This link joins a robot arm's elbow to its wrist. Datum: the elbow's centre, z along the forearm's roll axis.

- Roll drive: 50 mm output face at z = 135, facing +z. Pilot 24 mm, nine M5 threads on 38 mm, a 4 mm dowel on that circle. The elbow's 100 mm neck ends at z = 110.
- Wrist drive: its axis runs along x at z = 307. 32 mm face at x = 116, facing +x. Pilot 16 mm, six M3 threads on 24.5 mm, a 3 mm dowel. The wrist's 80 mm neck ends at x = 92.
- The wrist swings ±170° about that axis with an 80 mm flange 84 mm from its centre.
- Screws and cable plugs at both faces are reached from outside; the openings then close to IP54.
- A cable and an 18 × 11 × 28 mm fuse lie inside.
- The drives can bend or twist it with 123 N m.
- Five a year.

The link starts on the roll axis and must end beside the wrist, so it swings out to one side and leaves the flange free to turn. Such a hollow, curved shape suits sand casting in A356; milling it from solid would waste most of the block. It has 4.5 mm walls and 2° of draft from a parting plane along its length.

Each end has a web across the drive's face, with a bore for the pilot and a reamed dowel hole. The webs are 8 and 7 mm thick under the spot-faced screw heads. Nine M5 screws hold 9 × 9 kN × 0.15 × 0.019 m = 231 N m by friction, against 123.

Behind each web a slanted flat is milled, with a round opening of 70.3 or 44.3 mm. Both are wider than the screw circle with its heads, so a key and the plug go straight in. The bores are sized for O-ring caps. The outside begins 1 mm from each neck.

CAD program (CadQuery, mm):

```python
"""Forearm."""

import math
import cadquery as cq

CLEAR = {2.5: 2.9, 3: 3.4, 4: 4.5, 5: 5.5, 6: 6.6, 8: 9}  # ISO 273 clearance holes
FOREARM = 307
WALL = 5
SEAM = 1
DRAFT = 2
SPOT = 1.5  # depth of the spot faces under screw heads
HEAD_ROOM = 2  # beside an output flange, over the cartridge's screw heads
LINK_WALL = 4.5
HUB_EDGE = 8
CAP_T = 2.5
CAP_WALL = 8.5
CAP_LEAD = 0.6
CAP_LEAD_ANGLE = 20
CORD_SQUEEZED = 2.15


class LARGE:
    proud, web = 25, 8
    screw, screws = 5, 9
    head, pilot, link_pcd, dowel = 50, 24, 38, 4


class SMALL:
    proud, web = 24, 7
    screw, screws = 3, 6
    head, pilot, link_pcd, dowel = 32, 16, 24.5, 3


class Neck:
    def __init__(self, r, seam, face, drive):
        self.r, self.seam, self.face, self.drive = r, seam, face, drive


class ELBOW:
    roll = Neck(50, 110, 110 + LARGE.proud, LARGE)


class WRIST:
    bend = Neck(40, 92, 92 + SMALL.proud, SMALL)


FORE_ROWS = [(111, -50, 50, 50, 2), (124, -50, 51, 50, 2), (140, -50, 56, 50, 2.1), (160, -46, 72, 49, 2.7), (190, -12, 106, 47, 3.4), (218, 42, 133, 42, 3.8), (246, 97, 148, 37, 4), (270, 103, 149, 36, 4),
             (290, 103, 143, 36, 4), (307, 103, 137, 36, 4)]


class Cap:
    def __init__(self, at, slant, r, tip, tip_r, ring, reach):
        self.at, self.slant = at, slant
        self.r, self.tip, self.tip_r = r, tip, tip_r
        self.ring, self.reach = ring, reach


FORE_CAP = Cap(177, 36, 41, 58, 13, 66, 120)
WRIST_CAP = Cap(138, 14, 31, 41, 11, 40, 80)
X, Z = cq.Vector(1, 0, 0), cq.Vector(0, 0, 1)
sin, cos, tan = (lambda a: math.sin(math.radians(a))), (lambda a: math.cos(math.radians(a))), (lambda a: math.tan(math.radians(a)))


def over(plane, height):
    """A workplane at a height over the plane."""
    return cq.Workplane(plane).workplane(offset=height)


def teardrop(r, tip, tip_r):
    """The points where the flanks touch the large and the small circle, on the +y side."""
    lean = math.asin((r - tip_r) / tip)
    return (r * math.sin(lean), r * math.cos(lean)), (tip + tip_r * math.sin(lean), tip_r * math.cos(lean))


def drop_sketch(workplane, r, tip, tip_r):
    (x0, y0), (x1, y1) = teardrop(r, tip, tip_r)
    return (
        workplane.moveTo(x0, y0)
        .threePointArc((-r, 0), (x0, -y0))
        .lineTo(x1, -y1)
        .threePointArc((tip + tip_r, 0), (x1, y1))
        .close()
    )


def section(z, x0, x1, half, n, slope):
    """A link's outline across Z at z: x0 to x1 deep, half to each side of the parting. n: 2 an ellipse, 4 full."""
    x, deep, edges = (x0 + x1) / 2, (x1 - x0) / 2, []
    for high in (half, -half):
        lean = slope * half
        turns = [k * math.pi / 400 for k in range(401)]
        rise = [abs(math.sin(t)) ** (2 / n) if 0 < k < 400 else 0 for k, t in enumerate(turns)]
        fine = [cq.Vector(x + (deep - lean * r) * math.copysign(abs(math.cos(t)) ** (2 / n), math.cos(t)), high * r, z) for t, r in zip(turns, rise)]
        run = [0]
        for a, b in zip(fine, fine[1:]):
            run.append(run[-1] + (b - a).Length)
        points = [fine[0]]
        for k in range(1, 12):
            s = run[-1] * k / 12
            i = max(j for j, length in enumerate(run) if length <= s)
            points.append(fine[i] + (fine[i + 1] - fine[i]) * ((s - run[i]) / (run[i + 1] - run[i])))
        points.append(fine[-1])
        ways = [cq.Vector(-lean, way * high, 0).normalized() * (run[-1] / 12) for way in (1, -1)]
        edges.append(cq.Edge.makeSpline(points, tangents=ways, parameters=list(range(13)), scale=False))
    return cq.Wire.assembleEdges(edges)


def even(rows, count=26):
    """Rows at even steps, on curves that pass through the given ones and never overshoot them."""
    steps = [math.hypot(b[0] - a[0], max(abs(v - u) for u, v in zip(a[1:4], b[1:4]))) for a, b in zip(rows, rows[1:])]
    rates = [[(v - u) / h for u, v in zip(a, b)] for a, b, h in zip(rows, rows[1:], steps)]
    slopes = [rates[0], *([2 * p * q / (p + q) if p * q > 0 else 0 for p, q in zip(a, b)] for a, b in zip(rates, rates[1:])), rates[-1]]
    out = []
    for i in range(count):
        s, k = i * sum(steps) / (count - 1), 0
        while k < len(steps) - 1 and s > steps[k]:
            s, k = s - steps[k], k + 1
        t, h = s / steps[k], steps[k]
        out.append([(1 + 2 * t) * (1 - t) ** 2 * a + t * (1 - t) ** 2 * h * p + t * t * (3 - 2 * t) * b + t * t * (t - 1) * h * q for a, b, p, q in zip(rows[k], rows[k + 1], slopes[k], slopes[k + 1])])
    return out


def flowing(rows, wall=0.0):
    """A smooth solid along Z through a link's rows, drafted from the parting y = 0; with a wall, the room inside it."""
    def slope(k, i):
        a, b = rows[max(k - 1, 0)], rows[min(k + 1, len(rows) - 1)]
        return math.hypot(1, (b[i] - a[i]) / (b[0] - a[0]))
    inner = [(r[0], r[1] + wall * slope(k, 1), r[2] - wall * slope(k, 2), r[3] - wall * slope(k, 3), r[4]) for k, r in enumerate(rows)]
    return cq.Workplane(obj=cq.Solid.makeLoft([section(*row, tan(DRAFT)) for row in even(inner)]))


class Hub:
    """A link's end: its frame (z along the joint, x toward the link's middle), and the flat that takes the cap."""

    def __init__(self, origin, axis, toward, neck, cap):
        self.frame = cq.Plane(origin, toward, axis)
        self.flat = cq.Plane(
            self.frame.toWorldCoords((0, 0, cap.at)),
            toward * cos(cap.slant) + axis * sin(cap.slant),
            axis * cos(cap.slant) - toward * sin(cap.slant),
        )
        self.cap, self.opening = cap, cap.ring + 2 * CORD_SQUEEZED
        self.drive, self.r = neck.drive, neck.r
        self.seam, self.face, self.back = neck.seam + SEAM, neck.face, neck.face + neck.drive.web


FORE_HUBS = [Hub((0, 0, 0), Z, X, ELBOW.roll, FORE_CAP), Hub((0, 0, FOREARM), X, -Z, WRIST.bend, WRIST_CAP)]
FLAT_STOCK, FLAT_BACK = 3.5, 70  # over a flat as cast; how far it reaches back


def cut_off(body, hub, height):
    """The body without all that lies more than height over a hub's flat."""
    return body.cut(over(hub.flat, height).rect(300, 300).extrude(150))


def hub_barrel(hub):
    barrel = over(hub.frame, hub.seam).circle(hub.r).extrude(2 * hub.r)
    barrel = cut_off(barrel, hub, FLAT_STOCK)
    return barrel.edges().filter(lambda e: e.geomType() == "ELLIPSE").fillet(HUB_EDGE)


def above_flat(hub, height):
    """What lies more than height over a hub's flat, near that hub."""
    return over(hub.flat, height).center(-FLAT_BACK, 0).box(FLAT_BACK + hub.cap.reach - height, 160, 36, centered=(False, True, False))


def forearm_skin():
    return flowing(FORE_ROWS).union(hub_barrel(FORE_HUBS[1]))


def hub_cavity(hub):
    """The room round the cartridge's nose, the pad that its flange bears on, and the bore for the pilot."""
    d, wide = hub.drive, hub.r - WALL - 0.5
    pad, top, chamfer = d.head / 2 + 2, hub.face + HEAD_ROOM, 2
    cavity = (
        cq.Workplane("XZ")
        .polyline([
            (0, hub.seam - 1), (wide, hub.seam - 1), (wide, top - chamfer), (wide - chamfer, top), (pad + 1.5 * HEAD_ROOM, top),
            (pad, hub.face), (d.pilot / 2, hub.face), (d.pilot / 2, hub.back + 3), (0, hub.back + 3),
        ])
        .close()
        .revolve(360, (0, 0, 0), (0, 1, 0))
    )
    return cq.Workplane(obj=cavity.val().moved(hub.frame.location))


def screw_room(hub):
    """Between a hub's web and its cap."""
    room = over(hub.frame, hub.back + SPOT).circle(hub.opening / 2 + 4).extrude(2 * hub.r)
    return cut_off(room, hub, -CAP_WALL + 1)


def link_room(rows, hubs):
    room = flowing(rows[1:-1], LINK_WALL)
    for hub in hubs:
        room = (
            room.union(screw_room(hub))
            .cut(over(hub.frame, hub.back + SPOT).circle(hub.r + 1).extrude(-(hub.back - hub.seam + 3)))
            .cut(above_flat(hub, -CAP_WALL))
        )
    for hub in hubs:
        room = room.union(hub_cavity(hub)).union(over(hub.flat, -CAP_WALL - 1).circle(hub.opening / 2).extrude(CAP_WALL + 2))
    return room


def drill_web(link, hub):
    """Sinks the screw holes, the dowel hole and the spot faces into a hub's web."""
    d = hub.drive
    through, start = d.web + SPOT, 180 + 180 / d.screws
    return (
        link.cut(over(hub.frame, hub.face).polarArray(d.link_pcd / 2, start, 360, d.screws).circle(CLEAR[d.screw] / 2).extrude(through))
        .cut(over(hub.frame, hub.face).moveTo(-d.link_pcd / 2, 0).circle(d.dowel / 2).extrude(through))
        .cut(over(hub.frame, hub.back).polarArray(d.link_pcd / 2, start, 360, d.screws).circle(d.screw).extrude(SPOT))
    )


def make_link(skin, rows, hubs):
    link = skin
    for hub in hubs:
        link = link.cut(above_flat(hub, 0))
    link = link.cut(link_room(rows, hubs))
    for hub in hubs:
        link = link.cut(drop_sketch(over(hub.flat, -CAP_T), hub.cap.r, hub.cap.tip, hub.cap.tip_r).extrude(CAP_T + 1))
        lead = cq.Solid.makeCone(
            hub.opening / 2 + CAP_LEAD, hub.opening / 2, CAP_LEAD / tan(CAP_LEAD_ANGLE),
            pnt=hub.flat.toWorldCoords((0, 0, -CAP_T)), dir=-hub.flat.zDir,
        )
        link = drill_web(link.cut(cq.Workplane(obj=lead)), hub)
    return link


result = make_link(forearm_skin(), FORE_ROWS, FORE_HUBS)
```
